To service the robot, a fitter slides its plastic top cover up and needs both hands free. Two loose supports, one on each side, hold the cover up; between services they travel inside the body.

- Each stands upright on a flat steel sheet. On the way it passes a 12.6 mm hole just above that sheet and a 13.4 mm hole higher up, which keep it upright.
- Its top enters a cup in the cover, 14 mm inside and 5 mm deep. With the cover closed, the cup's floor is about 145 mm above the sheet.
- The cover must be held at least 280 mm above its closed position. With its antennas it weighs about 60 N.
- For travel it lies in two nylon clips for 12 mm round stock, 240 mm apart, in a space 520 mm long.
- Annual need: 240.

Clips and holes settle the diameter at 12 mm. The length follows from the lift: 145 + 280 = 425 mm is the least, and 520 mm the most that can be stowed. I choose 470 mm, which raises the cover by about 325 mm and leaves room for hands and tools.

The load is small. A 12 mm tube with 2 mm walls buckles at π² × 69,000 × 817/470² = 2.5 kN, against 60 N even if one prop carries everything. A tube is therefore plenty, and lighter than solid bar in its clips.

It is stock 6061 tube, sawn square at both ends. The holes and the cup locate it, so it needs no thread, foot or head, and either end can go up. Aluminium doesn't rust inside the body, so I leave it bare.

CAD program (FreeCAD, mm):

```python
"""Deck prop. For service it is stood on the steel sheet, through the two holes above it, and a cup of the plastic top cover is set on it."""

import FreeCAD as App
import Part
from FreeCAD import Vector

PROP_D = 12
PROP_WALL = 2
PROP_LENGTH = 470

bore = PROP_D - 2 * PROP_WALL
outside = PROP_D
height = PROP_LENGTH

result = Part.makeCylinder(outside / 2, height).cut(Part.makeCylinder(bore / 2, height))
Part.show(result)
```
